Please design the low rail that closes the bottom of a guard opening on a packing cell. It goes between two uprights 1,125 mm apart in a welded steel frame. Heights are from the floor, x from the middle of the opening.

Conveyor beams, channels 100 wide and 50 high with their 6 mm legs down and their tops at 290, join its back: on half of the rails two, 55 mm from one end and 210 mm from the other, and on the rest one, 280 mm from an end. Each brings 600 N down. On the front, at height 235, sits a magnetic guard lock with two M5 screws 70 apart, centred at x = 365, with its cable going through the rail at the centre. A rubber buffer with an M6 stud sits 70 mm nearer the middle. The guard may be hinged on either side, so lock and buffer may also be at the mirrored places. Dry hall, painted frame. 80 a year.

Folded 4 mm S235 suits a painted, welded frame, and the laser cuts every hole before bending. The upright face runs from 180 to 310 mm above the floor, so it backs the conveyor beams and gives the lock a flat seat at 235.

The beam 280 mm from an end makes the largest moment, 451 N × 280 mm = 126 Nm. The flat face alone, 130 x 4, has 11,270 mm³, so the stress is about 11 N/mm². Bevels of 30 mm above and below and a 45 mm top flange turn the long edges inward and stiffen them. The whole rail spans 150 to 340.

A 4 mm sheet gives M5 and M6 screws less than one diameter of thread, so those holes are 7 and 9 mm for rivet nuts. A 12 mm hole passes the lock's cable. The pattern is cut at both ends, so one part serves either hinge side.

On every rail one M5 hole, 330 or 400 mm from the middle, lies right under a leg of a conveyor beam. Uncut, the leg ends at 240 and the hole at 238.5, and 1.5 mm is too little for a weld and for the bulge of the rivet nut, about 10 mm across. The lock fixes the hole's place, so the beams' designer is asked to cut 10 x 10 mm off the lower corner of both legs at each end, before the beams are welded on. The legs then meet the rail from 250 to 290: that leaves 10 mm between them and the bulge, and 40 mm of each leg to weld, which is ample for 600 N.

CAD program (FreeCAD, mm):

```python
"""Bay sill."""

import math
import FreeCAD as App
import Part
from FreeCAD import Vector

X = Vector(1, 0, 0)
Y = Vector(0, 1, 0)
SIDES = (-1, 1)
RIVET_HOLE = {5: 7, 6: 9, 8: 11, 10: 13}
FRAME_X = 1900
FRAME_T = 4  # sheet of the welded frame
COLUMN_W = 665
POST_W = 220
BAY_W = FRAME_X - COLUMN_W - POST_W / 2
SILL_Z0, SILL_Z1, SILL_BEVEL = 150, 340, 30
SILL_TOP = 75
LOCK_X, LOCK_PITCH = 365, 70  # the guard lock from the middle of the opening, and the distance between its screws
BUFFER_AT = 70
GUARD_Z0 = 235


def boss(diameter, starts, way, length):
    """Round bosses that run from each start along way."""
    return [Part.makeCylinder(diameter / 2, length, Vector(*start), way) for start in starts]


def drill(shape, diameter, starts, way, depth):
    return shape.cut(boss(diameter, starts, way, depth))


def setback(angle, t):
    """From a bend's sharp corner on the underside back to where the bend starts."""
    return 2 * t * math.tan(angle / 2)


def fold(section, t, span):
    """A folded sheet. Its underside follows the section's (y, z) points, with the metal on the left, and runs between
    the span's ends along x. Every bend turns left, with an inner radius of t."""
    points = [Vector(span[0], y, z) for y, z in section]
    ways = [(b - a).normalize() for a, b in zip(points, points[1:])]
    lefts = [X.cross(way) for way in ways]

    def side(offset):
        """Lines and bends of the sheet's face at this height above the underside."""
        edges = []
        start = points[0] + lefts[0] * offset
        for k, corner in enumerate(points[1:-1]):
            back = setback(ways[k].getAngle(ways[k + 1]), t)
            bend_start = corner - ways[k] * back + lefts[k] * offset
            bend_end = corner + ways[k + 1] * back + lefts[k + 1] * offset
            centre = corner - ways[k] * back + lefts[k] * (2 * t)
            middle = centre - (lefts[k] + lefts[k + 1]).normalize() * (2 * t - offset)
            edges.append(Part.makeLine(start, bend_start))
            edges.append(Part.Arc(bend_start, middle, bend_end).toShape())
            start = bend_end
        edges.append(Part.makeLine(start, points[-1] + lefts[-1] * offset))
        return edges

    first, last = [Part.makeLine(points[k], points[k] + lefts[k] * t) for k in (0, -1)]
    profile = Part.Wire(side(0) + [last] + side(t)[::-1] + [first])
    return Part.Face(profile).extrude(X * (span[1] - span[0]))


def sill(length):
    return fold([(SILL_TOP, SILL_Z1), (SILL_BEVEL, SILL_Z1), (0, SILL_Z1 - SILL_BEVEL), (0, SILL_Z0 + SILL_BEVEL), (SILL_BEVEL, SILL_Z0)], FRAME_T, (-length / 2, length / 2))


rail = sill(BAY_W)
rail = drill(rail, RIVET_HOLE[5], [(s * LOCK_X + k * LOCK_PITCH / 2, 0, GUARD_Z0) for s in SIDES for k in SIDES], Y, FRAME_T)
rail = drill(rail, 12, [(s * LOCK_X, 0, GUARD_Z0) for s in SIDES], Y, FRAME_T)
rail = drill(rail, RIVET_HOLE[6], [(s * (LOCK_X - BUFFER_AT), 0, GUARD_Z0) for s in SIDES], Y, FRAME_T)

result = rail
Part.show(result)
```
